A steel strap, 50 mm wide, passes over an 18 kg battery in a mobile floor machine and leaves a gap of 3.5 mm above its flat plastic top. Pads in that gap, centred 150 mm either side of the middle, must stop the battery from rattling as the machine crosses floor joints. For removal the battery slides 112 mm forward under the strap, square to the strap's length, so the pads must stay with the strap and neither grip nor scratch the case. The battery's top ends 185 mm from the middle. Two pads per machine make 600 a year.

Felt suits a joint that must press lightly and still slide; rubber would grip the case when the battery is drawn out. A 4 mm sheet in a 3.5 mm gap is squeezed by 0.5 mm, which takes up the play.

The pad is 44 × 48 mm. The 48 mm side lies along the strap's 50 mm width and leaves 1 mm at each edge. Across, the pad ends 172 mm from the middle, well inside the battery's edge. If a jolt throws the battery up with its own weight, 177 N spreads over two pads: 0.04 MPa, which felt bears easily.

The corners are rounded by 4 mm, so that they don't lift as the battery slides past. A steel-rule die cuts the outline in one stroke, and adhesive holds the pad to the strap.

The part in build123d (millimetres):

```python
"""Battery pad, drawn about its own centre: x runs along the strap, y across its width; z = 0 lies on the battery, and the top is glued to the strap."""

from build123d import *

def outline(corners, r=0):
    """A polygon; each corner is (u, v), rounded by r, or (u, v, its own radius)."""
    turn = sum(a[0] * b[1] - b[0] * a[1] for a, b in zip(corners, [*corners[1:], corners[0]]))
    corners = corners if turn > 0 else corners[::-1]
    with BuildSketch() as sketch:
        Polygon(*[c[:2] for c in corners], align=None)
        for c in corners:
            if radius := c[2] if len(c) > 2 else r:
                fillet(sketch.vertices().sort_by_distance((*c[:2], 0))[0], radius)
    return sketch.sketch


def rectangle(u0, u1, v0, v1, r=0):
    return outline([(u0, v0), (u1, v0), (u1, v1), (u0, v1)], r)


def prism(plane, sketch, start, end, mode=Mode.ADD):
    """Extrudes a sketch along a plane's normal, in the piece being built."""
    extrude(plane.offset(start) * sketch, end - start, dir=plane.z_dir, mode=mode)


def pierce(holes, depth, above):
    """Holes of several sizes through one wall: [(seats, diameter), ...]."""
    add([s * Pos(0, 0, -depth) * Solid.make_cylinder(d / 2, depth + above) for seats, d in holes for s in seats], mode=Mode.SUBTRACT)


PAD_T = 4
plane = Plane.XY
sketch = rectangle(-22, 22, -24, 24, 4)
t = PAD_T
holes = ()

with BuildPart() as part:
    prism(plane, sketch, 0, t)
    if holes:
        pierce(holes, 60, 40)

result = part.part
```
